- Carries torque from a dry motor to a propeller in the water: 0.4 N m, 0.6 peak, 4,500 rpm, with 55 N of thrust either way.
- Datum: propeller mid-plane, plus forward.
- Propeller: hub from -9 to +9, 6 mm bore, driven by a 2 mm cross pin at +6.5, removable from astern. Nothing may reach beyond -19.
- Lip seal for a 6 mm shaft, from +49.5 to +56.5. It is slid on from astern.
- Two 696 bearings (6 x 15 x 5), +63 to +68 and +88 to +93. The forward one's outer ring rests on a housing shoulder ahead of it; the aft one is held from behind.
- Coupling: 5 mm bore from +150, with a slot for a 2 mm cross pin at +159. The motor's shaft ends at +170.
- Sea water aft of the seal. Yearly need: 5.

The wet end decides the material: 316, turned from 8 mm bar and then ground between centres wherever something fits.

The bar's full diameter stays as a 20 mm collar between the bearings. Forward thrust goes through it into the front bearing, and reverse thrust into the rear one. The bearing seats are 6.006 mm for a light press; under propeller and seal the shaft is 5.97. The front end is 4.97 mm, to enter the coupling, and stops 2 mm short of the motor's shaft.

The weakest place in torsion is the 2 mm pin hole in that thin end: 600 N mm on about 16 mm³ gives 38 MPa. Aft, an M4 thread behind a shoulder takes the propeller's nut and washer. The propeller's pin hole has its edges broken, because the seal's lip slides over it. The steel isn't hardened, so the seal will wear a track in time.

The model, in FreeCAD:

```python
"""Propeller shaft. x = 0 is its aft end, at -17 from the propeller's mid-plane.

SHAFT_X, CONE_X and DRIVE_PINS_X count from a point 45 mm behind that plane, and BEARINGS_X from CONE_X.
"""

import FreeCAD as App
import Part
from FreeCAD import Vector

CONE_X = 92
LEAD_IN = 0.5
BEARING_W = 5
BEARINGS_X = (16, 41)
MOTOR_SHAFT_D = 5
SHAFT_X, SHAFT_L, SHAFT_D, SHAFT_COLLAR_D = 28, 185, 6, 8  # all shafts are of cold-drawn bar
SHAFT_THREAD_D = 4
SHAFT_THREAD_L = 7.7
SHAFT_RELIEF_D = 3
SHAFT_RELIEF_L = 1.5
SHAFT_PLAY, SEAT_TIGHT, DRIVE_PIN_D, DRIVE_PINS_X = 0.03, 0.006, 2, (51.5, 204)  # bearing seats k5
PIN_EDGE = 0.2


def outline(points):
    """A closed outline through (x, y)."""
    corners = [Vector(x, y, 0) for x, y in points]
    return Part.Face(Part.makePolygon(corners + corners[:1]))


def round_hull(x, radius, angles):
    """Places round the shaft's axis, facing outward."""
    places = []
    for a in angles:
        turn = App.Rotation(Vector(1, 0, 0), a)
        places.append(App.Placement(Vector(x, 0, 0) + turn.multVec(Vector(0, 0, radius)), turn))
    return places


def plain_holes(places, d, depth):
    return [Part.makeCylinder(d / 2, depth, p, Vector(0, 0, -1)) for p in places]


def break_pin_holes(places, d):
    """A light countersink, so that a seal's lip or an O-ring passes unhurt."""
    cones = []
    for place in places:
        cone = Part.makeCone(d / 2 - PIN_EDGE, d / 2 + 2 * PIN_EDGE, 3 * PIN_EDGE, Vector(0, 0, -3 * PIN_EDGE))
        cones.append(cone.transformed(place.toMatrix()))
    return cones


SHAFT_COLLAR_X = [CONE_X + x - SHAFT_X for x in (BEARINGS_X[0] + BEARING_W, BEARINGS_X[1])]  # between the bearings


def propeller_shaft_section():
    a, b = SHAFT_COLLAR_X
    run, seat, front, thread = (SHAFT_D - SHAFT_PLAY) / 2, (SHAFT_D + SEAT_TIGHT) / 2, (MOTOR_SHAFT_D - SHAFT_PLAY) / 2, SHAFT_THREAD_D / 2
    relief = [(SHAFT_THREAD_L - SHAFT_RELIEF_L, thread), (SHAFT_THREAD_L - SHAFT_RELIEF_L, SHAFT_RELIEF_D / 2), (SHAFT_THREAD_L, SHAFT_RELIEF_D / 2), (SHAFT_THREAD_L, run - 0.25)]
    return outline([(0, 0), (0, thread - LEAD_IN), (LEAD_IN, thread), *relief, (SHAFT_THREAD_L + 1, run), (a - BEARING_W - 1, run), (a - BEARING_W, seat), (a, seat),
                    (a, SHAFT_COLLAR_D / 2), (b, SHAFT_COLLAR_D / 2), (b, seat), (b + BEARING_W, seat), (b + BEARING_W + 2, front), (SHAFT_L - LEAD_IN, front), (SHAFT_L, front - LEAD_IN), (SHAFT_L, 0)])


def propeller_pin_mouths():
    return round_hull(DRIVE_PINS_X[0] - SHAFT_X, SHAFT_D / 2, (0, 180))


shaft = propeller_shaft_section().revolve(Vector(0, 0, 0), Vector(1, 0, 0), 360)
for hole in plain_holes([Vector(x - SHAFT_X, 0, SHAFT_D) for x in DRIVE_PINS_X], DRIVE_PIN_D, 2 * SHAFT_D):
    shaft = shaft.cut(hole)
for mouth in break_pin_holes(propeller_pin_mouths(), DRIVE_PIN_D):
    shaft = shaft.cut(mouth)

result = shaft
Part.show(result)
```
